Two circuit boards stand upright in a wafer aligner, in front of its camera. Heights are from the floor, x from the unit's middle; the carrier's back is y 0, the boards are on the -y side.

- Boards 96 x 74 and 96 x 94, centred on x 52 at heights 51 and 163, on M3 standoffs pressed into 4.2 holes, 5 in from the edges.
- Floor threads, M3: x 12.5, 25.5 and 104.5 at y -24; x 104.5 at y -14.
- An upright's face at x 109, M3 threads at y 17, heights 150 and 184.
- Cables pass through at height 102, in grommets for holes of 25 (x 86) and 16 (x 14).
- More cables, up to 4.2 thick, climb left of the boards and need eight places for 2.5 mm ties. A 7.1 standoff is pressed in at x -15, height 42.
- Shade the camera from the boards.
- 400 a year.

One bent sheet can do all of this. I laser-cut it from 2 mm 5052-H32, which bends well and takes pressed-in standoffs, and anodise it black, as its back faces the camera's light path.

The web is 212 high, just above the upper board, and closes the space between boards and camera. One bend makes a foot 30 deep for the floor screws. The other makes a tab, 25 x 76, on the upright, so the tall web is held near its top as well. Screw holes of 3.8 give M3 screws 0.4 each way for the scatter of the bends.

Left of the boards the web goes on for 25 mm as a lane for the cables. Each tie has two slots of 5 x 2.5 with a 4 mm bridge between them, so no separate tie bases are needed. The lane starts 20 above the floor. The holes for both grommets lie in the gap between the boards.

The model, in CadQuery:

```python
"""Board carrier. A web, its back at y = 0, with a foot on the base plate, a tab on the right upright and a lane for the cables. It also shades the light path."""

import cadquery as cq

BASE_Z = 21  # the connectors hang this far below the mounting face, through the tool's deck
BASE_T = 6
BODY_L = 254
FLOOR_Z = BASE_Z + BASE_T
COVER_T = 1.5
COVER_SETBACK = 0.5
INSIDE_X = BODY_L / 2 - COVER_SETBACK - COVER_T
RIGHT_T = 16
RIGHT_FACE_X = INSIDE_X - RIGHT_T
CARRIER_T, CARRIER_BEND, CARRIER_Y, CARRIER_X, CARRIER_H = 2, 2, -32, 2, 212
CARRIER_FOOT, CARRIER_TAB, CARRIER_TAB_H, CARRIER_RELIEF, CARRIER_HOLE = 30, 25, 76, 5, 3.8
CARRIER_FOOT_SCREWS = [(12.5, -56), (25.5, -56), (104.5, -56), (104.5, -46)]
CARRIER_TAB_SCREWS = [(-15, 150), (-15, 184)]  # y, height above the base plate
STANDOFF_D = 4.2
BOARD_X, BOARD_L, BOARD_INSET = 52, 96, 5
DRIVE_BOARD_Z, DRIVE_BOARD_H = FLOOR_Z + 51, 74
CONTROL_BOARD_Z, CONTROL_BOARD_H = FLOOR_Z + 163, 94
LANE_X, LANE_Z, LANE_R = -23, FLOOR_Z + 20, 4  # the carrier's web goes on beside the boards, as a lane for the cables
TIE_SLOT, TIE_BRIDGE = (5, 2.5), 4  # two slots and the bridge between them, for a tie 2.5 wide
INNER_LANE, OUTER_LANE = -4, -15
BRIDGES = {"loom foot": (INNER_LANE, FLOOR_Z + 27), "loom middle": (INNER_LANE, FLOOR_Z + 81), "robot branch": (INNER_LANE, FLOOR_Z + 135),
           "host branch": (INNER_LANE, FLOOR_Z + 151), "encoder": (OUTER_LANE, FLOOR_Z + 101), "valve lower": (OUTER_LANE, FLOOR_Z + 125),
           "valve upper": (OUTER_LANE, FLOOR_Z + 157), "vacuum": (OUTER_LANE, FLOOR_Z + 167)}  # x, z
CAMERA_GROMMET, VALVE_GROMMET = (86, 25), (14, 16)  # x, hole; between the boards; each passes its cables' plugs
GROMMET_Z = FLOOR_Z + 102
GROMMET_PLAY = 0.1
PILLAR_Z = FLOOR_Z + 42
PILLAR_D = 7.1


def corners(pitches, x=0, y=0):
    """The four corners of a rectangular pattern about x, y."""
    return [(x + i * pitches[0] / 2, y + j * pitches[1] / 2) for j in (-1, 1) for i in (-1, 1)]


def board_holes(height):
    return corners((BOARD_L - 2 * BOARD_INSET, height - 2 * BOARD_INSET))


STANDOFFS = [(BOARD_X + x, z + y) for z, h in ((DRIVE_BOARD_Z, DRIVE_BOARD_H), (CONTROL_BOARD_Z, CONTROL_BOARD_H)) for x, y in board_holes(h)]


def bent_angle(workplane, first, second):
    """The section of a square bend in the carrier: its outer corner at the plane's origin, its legs along -x and +y."""
    outer = CARRIER_BEND + CARRIER_T
    return (
        workplane.moveTo(0, outer)
        .lineTo(0, second)
        .lineTo(-CARRIER_T, second)
        .lineTo(-CARRIER_T, outer)
        .tangentArcPoint((-outer, CARRIER_T), relative=False)
        .lineTo(-first, CARRIER_T)
        .lineTo(-first, 0)
        .lineTo(-outer, 0)
        .tangentArcPoint((0, outer), relative=False)
        .close()
    )


long, tab_z = RIGHT_FACE_X - CARRIER_X, CARRIER_H - CARRIER_TAB_H

web = bent_angle(cq.Workplane("YZ", origin=(CARRIER_X, 0, 0)), CARRIER_FOOT, CARRIER_H).extrude(long)
relief = (
    cq.Workplane("XY")
    .box(2 * CARRIER_RELIEF * 1.0, 4 * CARRIER_T, CARRIER_H, centered=(True, True, False))
    .translate((RIGHT_FACE_X, 0, tab_z - CARRIER_T))
)
tab = bent_angle(
    cq.Workplane("XY", origin=(RIGHT_FACE_X, -CARRIER_T, tab_z)), 2 * CARRIER_RELIEF, CARRIER_TAB
).extrude(CARRIER_TAB_H)

lane = (
    cq.Workplane("XZ", origin=(LANE_X, 0, LANE_Z - FLOOR_Z))
    .rect(CARRIER_X - LANE_X, FLOOR_Z + CARRIER_H - LANE_Z, centered=False)
    .extrude(CARRIER_T)
    .edges("|Y").edges("<X")
    .fillet(LANE_R)
)
tie_pitch = TIE_BRIDGE + TIE_SLOT[1]
slots = (
    cq.Workplane("XZ")
    .pushPoints([(x + side * tie_pitch / 2, z - FLOOR_Z) for x, z in BRIDGES.values() for side in (-1, 1)])
    .slot2D(*TIE_SLOT, angle=90)
    .extrude(CARRIER_T)
)

carrier = web.cut(relief).union(tab).union(lane.cut(slots))

# foot and tab screws
carrier = (
    carrier.copyWorkplane(cq.Workplane("XY"))
    .pushPoints([(x, y - CARRIER_Y) for x, y in CARRIER_FOOT_SCREWS])
    .circle(CARRIER_HOLE / 2)
    .cutBlind(CARRIER_T)
    .copyWorkplane(cq.Workplane("YZ", origin=(RIGHT_FACE_X, 0, 0)))
    .pushPoints([(y - CARRIER_Y, z) for y, z in CARRIER_TAB_SCREWS])
    .circle(CARRIER_HOLE / 2)
    .cutBlind(-CARRIER_T)
)

# holes through the web: standoffs, pillar, grommets
web_holes = [(x, z, STANDOFF_D) for x, z in STANDOFFS]
web_holes.append((OUTER_LANE, PILLAR_Z, PILLAR_D))
web_holes += [(x, GROMMET_Z, hole + GROMMET_PLAY) for x, hole in (CAMERA_GROMMET, VALVE_GROMMET)]
for x, z, d in web_holes:
    carrier = carrier.cut(cq.Workplane("XZ").center(x, z - FLOOR_Z).circle(d / 2).extrude(CARRIER_T))

result = carrier
```
